- Keeps a strapped battery from sliding on top of a quadcopter, and holds it off the screw heads.
- Sits on a flat plate. Datum: on the plate's centre line, 146 mm ahead of its rear edge, x across, y toward the tail.
- Screw heads with washers stand up to 2.45 mm above the plate, at (±40, −94) and (±40, 36).
- Plate width: 66 mm from y = −74 to 15.
- Openings to leave free begin at x = ±16.9 from y = −2 to 32, closing in to ±12.8 at y = 57. Others begin at x = ±6.8 behind y = 103, and in front along a line from (±14.5, −119) to (±5.8, −126).
- Battery: up to 2.5 kg, 25 N, plus strap tension.
- -20 to +40 °C, dry; 2,000 a year.

Grip and height settle this part. Rubber 4 mm thick lifts the battery 1.55 mm clear of the highest screw heads.

The upper 1 mm is cut into diamond studs, 3 mm square with 1 mm grooves between them. Their edges bite in whichever direction the battery tries to slide. A plain border runs round the studs, and a groove 1.2 mm wide and 2 mm deep crosses the pad.

The outline is about 222 mm long. It follows the solid part of the plate: a strip up to 33 mm wide between the openings, then a shield about 63 mm wide toward the nose. This gives the battery a long bearing without covering any opening.

The pad is pressed from a charge of rubber between a studded cavity and a flat plate, which is a simple mould. The flat underside takes double-sided tape.

The model, in CadQuery:

```python
"""Battery pad."""

import math
import cadquery as cq

PAD_T = 4  # the battery lies 1.55 above the highest screw heads
PAD_SEAM_Y, PAD_SEAM_W, PAD_SEAM_DEEP = -36, 1.2, 2
PAD_OUTLINE = [(6.5, 97, 5), (9.3, 72, 40), (12.3, 56, 40), (16.5, 32, 30), (16.5, 6, 10), (13.7, -4, 6), (13.7, PAD_SEAM_Y, 1.5), (32, -57, 8),
               (30.5, -73, 30), (12.7, -118.5, 8), (0, -126, 8)]
PAD_GRID, PAD_GROOVE, PAD_GROOVE_DEEP, PAD_BORDER = 4, 1, 1, 2.8


def both_sides(half):
    return half + [(-x, *rest) for x, *rest in half[::-1] if x]


def rounded(points):
    """A polygon from (x, y, corner radius)."""
    corners = []
    for i, (x, y, radius) in enumerate(points):
        corner = cq.Vector(x, y)
        to_last = (cq.Vector(*points[i - 1][:2]) - corner).normalized()
        to_next = (cq.Vector(*points[(i + 1) % len(points)][:2]) - corner).normalized()
        half_angle = to_last.getAngle(to_next) / 2
        length = radius / math.tan(half_angle)
        middle = (to_last + to_next).normalized() * (radius / math.sin(half_angle) - radius)
        corners.append([(p.x, p.y) for p in (corner + to_last * length, corner + middle, corner + to_next * length)])

    start, middle, end = corners[0]
    shape = cq.Workplane("XY").moveTo(*start).threePointArc(middle, end)
    for start, middle, end in corners[1:]:
        shape = shape.lineTo(*start).threePointArc(middle, end)
    return shape.close()


def pad_half_width(y):
    return next((x0 + (x1 - x0) * (y - y0) / (y1 - y0) for (x0, y0, _), (x1, y1, _) in zip(PAD_OUTLINE, PAD_OUTLINE[1:]) if y1 <= y <= y0), 0)


step, stud, floor = PAD_GRID / math.sqrt(2), PAD_GRID - PAD_GROOVE, PAD_T - PAD_GROOVE_DEEP
grid = [(i * step, PAD_SEAM_Y + j * step) for i in range(-12, 13) for j in range(-30, 47) if j and (i + j) % 2]

studs = (
    cq.Workplane("XY", origin=(0, 0, floor))
    .pushPoints([(x, y) for x, y in grid if abs(x) + PAD_BORDER < pad_half_width(y)])
    .polygon(4, stud * math.sqrt(2))
    .extrude(PAD_GROOVE_DEEP)
)
seam = (
    cq.Workplane("XY", origin=(0, PAD_SEAM_Y, PAD_T - PAD_SEAM_DEEP))
    .box(4 * pad_half_width(PAD_SEAM_Y), PAD_SEAM_W, PAD_SEAM_DEEP, centered=(True, True, False))
)
result = rounded(both_sides(PAD_OUTLINE)).extrude(floor).union(studs).cut(seam)
```
